A robot's spring balancer hangs between two pins, each in a spherical roller bearing of 50 mm bore. This part keeps the bearing's inner ring on the pin's end. Taking the bearing's outer face as datum, the pin ends 1 mm below it and has an M12 thread, 26 mm deep, in its centre. The inner ring's shoulder is about 61 mm across. A ring of 63 mm bore surrounds the space in front and rises 8.5 mm; it swings with the eye and must not be touched. The balancer pulls 15.7 kN across the pin; allow a tenth of that, 1.6 kN, along it. Each robot takes two, so 600 a year.

The part must press on the inner ring and on nothing else. The pin stops 1 mm short of the bearing's face, so a plain flat disc does it: the disc meets the ring before it could meet the pin.

Its diameter is 60 mm. That covers the inner ring's face outside the 50 mm bore, yet stays within the 61 mm shoulder and clears the swinging ring by 1.5 mm all round when centred. Only the screw locates it, and the hole's play lets it sit 0.75 mm off centre. That still leaves 0.75 mm to the swinging ring, and the disc's flat face, 59 mm across inside its broken edge, still ends 0.25 mm within the shoulder. The side load of 1.6 kN gives under 3 MPa on that contact, which S355 carries easily.

The disc is 10.5 mm thick and ends 2 mm outside the surrounding ring. An M12 × 30 screw passes its 13.5 mm hole and still enters the pin by 18.5 mm, one and a half diameters. The washer is turned from bar, with its edges broken 0.5 mm, and painted.

CAD program (CadQuery, mm):

```python
"""Lock washer. z runs outward along the pin from the bearing's middle; the brief's datum, the bearing's outer face, is at z = 14."""

import cadquery as cq

CLEAR = {3: 3.4, 6: 6.6, 8: 9, 10: 11, 12: 13.5, 16: 17.5, 20: 22, 24: 25}

EYE_BEARING = (50, 90, 28)
EYE_WIDTH = 45
PIN_D = 60

EYE_HALF = EYE_BEARING[2] / 2

result = (
    cq.Workplane("XY", origin=(0, 0, EYE_HALF))
    .circle(PIN_D / 2)
    .circle(CLEAR[12] / 2)
    .extrude(EYE_WIDTH / 2 + 2 - EYE_HALF)
    .edges("%CIRCLE")
    .chamfer(0.5)
)
```
